- Raises a servo motor's power socket off the housing, and gives its wires room. It can be touched, so it must itself be earthed to the housing.
- Below: a bare milled pad 40.6 square, sunk 0.5 into the housing, with M3 threads on a 30 mm square. A 1.2 mm rubber ring, 37 outside and 31 inside, is to be clamped to 1.0.
- Above: a socket flange 38 square on a 1 mm gasket, with the same four screws passing through. Its solder cups reach 9 below the flange.
- Inside: four 2.4 mm leads, each with 40 mm of slack, over an earth screw that stands 4.8 above the pad.
- The underside of the socket's flange may lie at most 30 above the pad.
- Coolant and dust, IP65. Quantity: 10,000 a year.

Nearly everything this block needs runs straight through it: a square outside, a round bore and four screw holes. That is an extruded section in 6063, sawn to length and faced, with no die-casting tool to pay for. Only the rubber ring's recess and the chamfer round the top are left to mill.

It is 40 square, so it drops into the pad with 0.3 mm a side and cannot turn. The 31 mm bore leaves 4.5 mm of wall. At 25 high, the cups end 17 above the pad, which leaves about 12 mm over the earth screw for the coiled leads.

The rubber ring is sunk in a recess 37.4 across and 1 deep. The foot therefore stands metal on metal: the ring is squeezed by exactly 0.2, and the pad earths the block with no rubber in between. The foot stays free of paint for the same reason.

The part in build123d (millimetres):

```python
"""Pedestal."""

import math
from build123d import *

LEAD_IN = 0.5
PEDESTAL_W = 40
PEDESTAL_R = 1.5
PEDESTAL_H = 25
PEDESTAL_BORE = 31
GASKET_SEAT = 37.4
GASKET_T = 1
SOCKET_PITCH = 30
SOCKET_HOLE = 3.4
UP = (Align.CENTER, Align.CENTER, Align.MIN)


def turned(point, degrees):
    """A point of the XY plane, turned about the origin."""
    c, s = math.cos(math.radians(degrees)), math.sin(math.radians(degrees))
    return (point[0] * c - point[1] * s, point[0] * s + point[1] * c)


def pattern(point, count):
    return [turned(point, 360 * k / count) for k in range(count)]


SOCKET_SCREWS = pattern((SOCKET_PITCH / 2, SOCKET_PITCH / 2), 4)

with BuildPart() as pedestal:
    with BuildSketch():
        RectangleRounded(PEDESTAL_W, PEDESTAL_W, PEDESTAL_R)
        Circle(PEDESTAL_BORE / 2, mode=Mode.SUBTRACT)
        with Locations(*SOCKET_SCREWS):
            Circle(SOCKET_HOLE / 2, mode=Mode.SUBTRACT)
    extrude(amount=PEDESTAL_H)
    Cylinder(GASKET_SEAT / 2, GASKET_T, align=UP, mode=Mode.SUBTRACT)
    chamfer(pedestal.faces().sort_by(Axis.Z)[-1].outer_wire().edges(), LEAD_IN)

result = pedestal.part
```
